We need a plain guide bush for the height adjustment of a wafer prober's platen. The platen slides on three stainless posts, each ground to 25.34 mm, and moves 11 mm by a hand knob.

The bush sits in an aluminium sleeve with a 30 mm bore, 28 mm long. Take the sleeve's lower end as datum. An M8 stop screw crosses the sleeve's wall 8 mm above it, on one side only, and runs on inward to a slot in the post.

Two of the posts, 250 mm apart, are also used to level the platen. One may be set 1 mm higher than the other, and the guide must not bind when the platen leans by that much. Sideways play on the post should stay below 0.06 mm, because it shifts the needles.

The platen's weight goes through the lifting screws, so only small side forces arrive here. Little grease, room air, 450 pieces a year.

Close guidance and freedom to tilt pull against each other here, and the length of the guiding land settles it.

Levelling leans the platen by 1 / 250 = 0.004. Over a full 28 mm of bore that takes 0.11 mm of play, and the bush would jam. Over 6 mm it takes 0.024 mm. So only the lowest 6 mm is bored to 25.4 mm, and the rest is opened to 26 mm. The land starts with 0.06 mm of play on the post, and pressing the bush in should close about half of that.

The bush is turned from CuSn12 bar, which slides well on stainless steel with little grease. Its outside is 30.04 mm for a 0.04 mm press, and it fills the sleeve's 28 mm. The ends have 0.4 mm chamfers.

A 9 mm hole on one side, 8 mm from the lower end, lets the M8 stop screw through without touching.

CAD program (build123d, mm):

```python
"""Post bush. Slides on the post; the stop screw passes through it"""

from build123d import *

CLEAR = {2.5: 2.9, 3: 3.4, 4: 4.5, 5: 5.5, 6: 6.6, 8: 9}
PRESS = 0.04
POST_D = 25.4
POST_BUSH_D = 30
BUSH_LAND, BUSH_RELIEF = 6, 26  # a short land lets the platen tilt as it is levelled
SLEEVE_BOTTOM = 212
PULLEY_Z = 240
LIFT_STOP_Z = 220
STOP_SCREW = (8, 16)


def across(axis, at):
    return {"z": Plane.XY.offset(at), "x": Plane.YZ.offset(at), "y": Plane.XZ.offset(-at)}[axis]


def pull(sketch, start, end, axis="z", mode=Mode.ADD, frame=Location()):
    """Extrudes a sketch from start to end along an axis of the frame."""
    plane = Plane(frame * across(axis, start).location)
    extrude(plane.from_local_coords(sketch), end - start, dir=plane.z_dir * (-1 if axis == "y" else 1), mode=mode)


def corners(u0, u1, v0, v1):
    return [(u0, v0), (u1, v0), (u1, v1), (u0, v1)]


def rods(points, d, start, end, axis="z", mode=Mode.ADD, frame=Location()):
    with BuildSketch() as circles:
        with Locations(*points):
            Circle(d / 2)
    pull(circles.sketch, start, end, axis, mode, frame)


def bores(points, d, start, end, axis="z", frame=Location()):
    rods(points, d, start, end, axis, Mode.SUBTRACT, frame)


def turned(profile, mode=Mode.ADD, at=(0, 0)):
    """Revolves a profile of (diameter, z) about an upright axis."""
    with BuildSketch(Plane.XZ) as half:
        Polygon(*[(d / 2, z) for d, z in profile], align=None)
    revolve(Pos(*at) * half.sketch, Axis((*at, 0), (0, 0, 1)), mode=mode)


ORIGIN = [(0, 0)]


def make_bush(bore, seat, length):
    """A plain bush that is pressed into its seat."""
    with BuildPart() as bush:
        turned(corners(bore, seat + PRESS, 0, length))
        chamfer(bush.edges().filter_by(GeomType.CIRCLE), 0.4)
    return bush.part


with BuildPart() as bush:
    add(make_bush(POST_D, POST_BUSH_D, PULLEY_Z - SLEEVE_BOTTOM))
    bores(ORIGIN, BUSH_RELIEF, BUSH_LAND, PULLEY_Z - SLEEVE_BOTTOM)
    bores([(0, LIFT_STOP_Z - SLEEVE_BOTTOM)], CLEAR[STOP_SCREW[0]], 0, POST_BUSH_D, "y")

result = bush.part
```
